This tube is the pressure wall of a small air cylinder and the running surface for a 25 mm piston seal at up to 500 mm/s; 4,000 are needed a year. Measured from its middle, it ends against the shoulders of two aluminium caps at ±29 mm, and each cap reaches 8.5 mm inside with a 24.98 mm spigot that has an O-ring and, next to the shoulder, a neck 23.5 mm across and 2 mm long with a 1 mm ramp back to full diameter. It must hold the caps for good against 618 N at a test pressure of 1.5 MPa, let the field of a magnet on the piston reach a switch strapped outside, and stay under 30 mm across for that strap.

The wall must be thin, non-magnetic and able to grip the caps. I take precision-drawn 304 tube, 25 bore and 27 outside. Hoop stress at test is 1.5 × 25 / (2 × 1) = 19 MPa, so 1 mm is ample, and austenitic steel passes the field.

The tube is faced to 58 mm and chamfered in a lathe; the square ends align the caps. At assembly each end is rolled into the cap's neck: 2 mm at 23.5 inside and 25.5 outside, with a 1 mm ramp. The ramp bears on about 56 mm² of the cap, so 618 N gives 11 MPa; a pull test must confirm the joint. The roller throws up a ridge 0.2 high, which makes 27.4 across, still inside the strap.

A lead-in 0.9 long at each mouth, 0.5 deep a side, lets the piston seal and O-rings enter without being cut.

The part in CadQuery (millimetres):

```python
"""Barrel. As rolled onto the caps."""

import cadquery as cq

BORE = 25
STROKE = 25
BARREL_D, BARREL_L = 27, 33 + STROKE
MOUTH_FLARE, MOUTH_L = 1, 0.9  # lead-in for the piston seal and the O-rings
NECK_DEPTH, NECK_L, NECK_RAMP = 0.75, 2, 1  # rolled onto the caps
RIDGE_H, RIDGE_W = 0.2, 1  # thrown up by the roller
NECK_D = BORE - 2 * NECK_DEPTH


def section(*points):
    """Half section of a round piece about z, from (diameter, z) points."""
    return cq.Workplane("XZ").polyline([(d / 2, z) for d, z in points]).close()


end, neck_d = BARREL_L / 2, BARREL_D - 2 * NECK_DEPTH
neck, ramp = end - NECK_L, end - NECK_L - NECK_RAMP
half = [(BORE, ramp), (NECK_D, neck), (NECK_D, end - MOUTH_L), (NECK_D + MOUTH_FLARE, end), (neck_d, end), (neck_d, neck),
        (BARREL_D, ramp), (BARREL_D + 2 * RIDGE_H, ramp - RIDGE_W / 2), (BARREL_D, ramp - RIDGE_W)]
barrel = section(*half, *[(d, -z) for d, z in reversed(half)]).revolve(360, (0, 0), (0, 1))

result = barrel
```
